- Covers a racing quadcopter's electronics, carries its camera, and lets the top lights shine through. 2,000 a year.
- Datum: midway between the motors, X forward, Y left, Z up from the frame plate.
- Tail columns: M2 threads at (−38.9, ±12), tops at z 20. A 1 mm light board lies on them, x −41.5 to 23, 29.8 mm wide at the tail and 23 mm at x 12. Its front screw is at (19.5, 0).
- Nose block: 24.8 mm wide, M2 threads in its sides at x 37.9, z 0.
- Transmitter: 30.5 mm wide, x −35.75 to −3.25, up to z 16.5.
- Camera: 20 mm wide, tilts 25 to 50° about (43.3, 11.9) on 10 mm spigots. Each has a 24° lug of 6.3 mm radius, centred 135° from forward at 43° tilt. The 19 mm lens ring reaches 11 mm ahead.
- Arms and leads enter from the sides.
- Propellers: 89 mm, centred at (±56, ±63.5).
- Load: 3.6 N in a knock.

Smoked polycarbonate passes the light, hides the boards and survives knocks. Seats, boss and pivot bores all belong to the wall, so moulding is the natural process.

The transmitter sets the tail width. Draft thickens the 1.2 mm walls to 1.3 mm at its top, where 34 mm outside leaves about 0.4 mm on each side. Ahead of it the body narrows to 26.4 mm, then widens to 27.4 mm round the camera. The face slopes at 46°, nearly square to the lens at 43° tilt, and its window is longer than it is wide because the lens swings up and down.

The pivot bores have 0.3 mm of play. A notch beside each spans 49°, which leaves the 24° lug 25° of travel. Two recessed seats clamp the light board onto the columns, and a boss takes its front screw. High side arches clear the arms and leads.

The flanks are upright and pierced, so two slides form them. The inside has 0.6° of draft and rounded corners.

CAD program (FreeCAD, mm):

```python
"""Canopy."""

import math
import FreeCAD as App
import Part
from FreeCAD import Vector

M2_CLEAR = 2.2
POST_X = -38.9
POST_Y = 12
POST_H = 20
NOSE_X, NOSE_Z = 37.9, 0  # the canopy's low screws
WALL, DRAFT = 1.2, 0.6
CANOPY_FILLET = WALL / 2  # in its inside corners
CANOPY_PLAN = [(-44, 17), (-12, 17), (0, 13.6), (12, 13.2), (23, 13.7), (64, 13.7)]  # x, half width
ROOF_Z, RIDGE_Y, ROOF_PITCH = 26, 2.6, 13.5
APEX = (21.6, 0, 25.9)
HOOD_CREST, HOOD_SHOULDER, HOOD_FOOT, CHEEK_FOOT = (37.8, 0, 32.2), (39.7, 11, 29.9), (39.5, 14.5, 25.7), (23, 14.5, 23.1)
FACE_TOP, FACE_TIP = (41.4, 28.1), (61, 7.8)  # x, z of the sloping front face
CHIN, SILL_Z = 54, -2.3
TAIL_X, TAIL_FOOT = -42.3, 11.2
SIDE_ARCH = [(-15, 11.4), (-10.8, 17.5), (-2.6, 18.7), (10.5, 18.6), (19, 15.4), (33, 11), (35.2, 6.5), (35.4, SILL_Z)]
WINDOW_W, WINDOW_L, WINDOW_R, WINDOW_UP = 21.6, 27.4, 10, 16.6  # WINDOW_UP: from the tip to its centre
RECESS_D, RECESS_Z, BOSS_D = 4.2, 22.4, 6.4
ROOF_SCREW_X = 19.5
ROOF_BOSS_D = 4.4
ROOF_PILOT = 1.7
PIVOT_X, PIVOT_Z, TILT = 43.3, 11.9, 43
TILT_LOW, TILT_HIGH = 25, 50
SPIGOT_D, SPIGOT_PLAY = 10, 0.3
LUG_R, LUG_SPAN, LUG_AT = 6.3, 24, 135  # ends the tilt
ROOF_BOARD_T = 1


def both_sides(half):
    """A closed outline from its half on +y; corners may carry a radius."""
    return [*half, *((p[0], -p[1], *p[2:]) for p in reversed(half) if p[1])]


def outline(corners):
    """A face through corners (x, y) or (x, y, radius)."""
    bends = []  # start, middle and end of each corner
    for i, (x, y, *radius) in enumerate(corners):
        corner = Vector(x, y, 0)
        if radius and radius[0]:
            r = radius[0]
            before = (Vector(*corners[i - 1][:2], 0) - corner).normalize()
            after = (Vector(*corners[(i + 1) % len(corners)][:2], 0) - corner).normalize()
            half = before.getAngle(after) / 2
            reach = r / math.tan(half)
            middle = corner + (before + after).normalize() * (r / math.sin(half) - r)
            bends.append((corner + before * reach, middle, corner + after * reach))
        else:
            bends.append((corner, None, corner))
    edges = []
    for (start, middle, end), following in zip(bends, bends[1:] + bends[:1]):
        if middle is not None:
            edges.append(Part.Arc(start, middle, end).toShape())
        edges.append(Part.LineSegment(end, following[0]).toShape())
    return Part.Face(Part.Wire(edges))


def rounded_rectangle(width, length, radius):
    x, y = width / 2, length / 2
    return outline([(-x, -y, radius), (x, -y, radius), (x, y, radius), (-x, y, radius)])


def slab(face, placement, amount):
    """A face drawn in XY, extruded both ways and then placed."""
    solid = face.translated(Vector(0, 0, -amount)).extrude(Vector(0, 0, 2 * amount))
    return solid.transformed(placement.toMatrix())


POST_HOLES = [(POST_X, POST_Y), (POST_X, -POST_Y)]
FACE_UP = Vector(FACE_TOP[0] - FACE_TIP[0], 0, FACE_TOP[1] - FACE_TIP[1]).normalize()
FACE_NORMAL = Vector(FACE_UP.z, 0, -FACE_UP.x)
FACE = App.Placement(Vector(FACE_TIP[0], 0, FACE_TIP[1]) + FACE_UP * WINDOW_UP, App.Rotation(Vector(0, 1, 0), FACE_UP, FACE_NORMAL))
UPRIGHT = App.Rotation(Vector(1, 0, 0), 90)  # from XY to the side view
CANOPY_LOW, CANOPY_HIGH = -4, 36


def facet(a, b, c):
    """A point and the upward normal of the plane through three points."""
    a, b, c = Vector(*a), Vector(*b), Vector(*c)
    normal = (b - a).cross(c - a).normalize()
    return a, normal if normal.z > 0 else normal * -1


def keep_below(shape, point, normal):
    """What lies behind a plane."""
    beyond = Part.makeBox(400, 400, 200, Vector(-200, -200, 0))
    beyond.Placement = App.Placement(point, App.Rotation(Vector(0, 0, 1), normal))
    return shape.cut(beyond)


def peak(facets, inset):
    """What lies under the given facets and their mirror images, ahead of the waist."""
    solid = Part.makeBox(50, 36, CANOPY_HIGH - CANOPY_LOW, Vector(15, -18, CANOPY_LOW))
    for points in facets:
        for side in (1, -1):
            point, normal = facet(*[(x, side * y, z) for x, y, z in points])
            solid = keep_below(solid, point - normal * inset, normal)
    return solid.Solids[0]


def canopy_plans(inset):
    """Plans below and above the canopy; with an inset, those of its inner walls, which have draft."""
    lean = math.tan(math.radians(DRAFT)) * (CANOPY_HIGH - CANOPY_LOW)
    return [outline(both_sides([(x, y - thick) for x, y in CANOPY_PLAN])).translated(Vector(0, 0, z))
            for z, thick in ((CANOPY_LOW, inset and inset - 0.1), (CANOPY_HIGH, inset and inset - 0.1 + lean))]


def canopy_body(inset=0.0):
    """The canopy's faceted form; with an inset, the room inside it."""
    pitch, plans = math.radians(ROOF_PITCH), canopy_plans(inset)
    top, ridge = ROOF_Z - inset, RIDGE_Y - inset * math.tan(pitch / 2)
    roof = [Vector(-70, y, z) for z, y in both_sides([(CANOPY_LOW, 18), (top - (18 - ridge) * math.tan(pitch), 18), (top, ridge)])]
    hood = peak([(APEX, HOOD_CREST, HOOD_SHOULDER), (APEX, HOOD_SHOULDER, HOOD_FOOT)], inset)
    cheeks = peak([(APEX, HOOD_FOOT, CHEEK_FOOT)], inset)
    body = Part.Face(Part.makePolygon(roof + roof[:1])).extrude(Vector(140, 0, 0))
    body = body.fuse([hood, cheeks]).removeSplitter()
    body = keep_below(body, FACE.Base - FACE_NORMAL * inset, FACE_NORMAL)
    if inset:
        walls = Part.makeLoft([p.OuterWire for p in plans], True, True)
    else:
        walls = plans[0].extrude(Vector(0, 0, CANOPY_HIGH - CANOPY_LOW))
    return body.common(walls).removeSplitter().Solids[0]


def canopy_underside():
    """Side view of what is open behind and beneath the canopy."""
    beyond_tip = (2 * FACE_TIP[0] - CHIN, 2 * FACE_TIP[1] - SILL_Z)
    arch = [(x, z, r) for (x, z), r in zip(SIDE_ARCH, (0.8, 1.5, 0, 12, 0, 3.5, 3, 1.5))]
    return outline([(-60, ROOF_Z + 1), (TAIL_X, ROOF_Z + 1), (TAIL_X, TAIL_FOOT), *arch, (CHIN, SILL_Z), beyond_tip, (80, beyond_tip[1]), (80, -20), (-60, -20)])


def sector(radius, start, end):
    """A slice of a disc, with two straight chords for its outer edge."""
    return outline([(0, 0), *((radius * math.cos(math.radians(a)), radius * math.sin(math.radians(a))) for a in (start, (start + end) / 2, end))])


def canopy_side_holes():
    """Bore and stop notch for a camera plate, and the low screw's hole."""
    notch = sector(LUG_R + SPIGOT_PLAY, LUG_AT - LUG_SPAN / 2 + TILT_LOW - TILT, LUG_AT + LUG_SPAN / 2 + TILT_HIGH - TILT)
    return [
        Part.makeCylinder((SPIGOT_D + SPIGOT_PLAY) / 2, 40, Vector(PIVOT_X, -20, PIVOT_Z), Vector(0, 1, 0)),
        slab(notch, App.Placement(Vector(PIVOT_X, 0, PIVOT_Z), UPRIGHT), 20),
        Part.makeCylinder(M2_CLEAR / 2, 40, Vector(NOSE_X, -20, NOSE_Z), Vector(0, 1, 0)),
    ]


def canopy_room():
    """The hollow, less the seats of the two tail screws, which are tied to the walls, and the boss for the roof board, which is cored up to the roof.

    It is drawn smaller by the fillet and then grown, which rounds every corner."""
    r, seat, roof = CANOPY_FILLET, POST_H + ROOF_BOARD_T, ROOF_Z - WALL
    boss = [(ROOF_PILOT / 2, seat), (ROOF_BOSS_D / 2, seat), (ROOF_BOSS_D / 2 + 0.07, roof - 0.05, r / 2), (ROOF_BOSS_D / 2 + r, roof + 0.05), (ROOF_PILOT / 2, roof + 0.05)]
    room = canopy_body(WALL + r)
    size = BOSS_D + 6 + 2 * r
    for x, y in POST_HOLES:
        block = rounded_rectangle(size, size, BOSS_D / 2 + r).extrude(Vector(0, 0, ROOF_Z - seat + r))
        room = room.cut(block.translated(Vector(x - 3, y + math.copysign(3, y), seat - r)))
    room = room.removeSplitter().Solids[0]
    room = room.makeOffsetShape(r, 1e-4, inter=True, join=0)
    profile = outline(boss).transformed(App.Placement(Vector(ROOF_SCREW_X, 0, 0), UPRIGHT).toMatrix())
    return room.cut(profile.revolve(Vector(ROOF_SCREW_X, 0, 0), Vector(0, 0, 1), 360))


def canopy_screw_seats():
    seats = []
    for x, y in POST_HOLES:
        seats.append(Part.makeCylinder(RECESS_D / 2, 4, Vector(x, y, RECESS_Z)))
        seats.append(Part.makeCylinder(M2_CLEAR / 2, RECESS_Z - POST_H, Vector(x, y, POST_H)))
    return seats


outside, room, seats = canopy_body(), canopy_room(), canopy_screw_seats()
canopy = outside.cut(room)
canopy = canopy.cut(seats)
canopy = canopy.cut(slab(canopy_underside(), App.Placement(Vector(0, 0, 0), UPRIGHT), 20))
canopy = canopy.cut(slab(rounded_rectangle(WINDOW_W, WINDOW_L, WINDOW_R), FACE, WALL))
canopy = canopy.cut(canopy_side_holes())

result = canopy.removeSplitter()
Part.show(result)
```
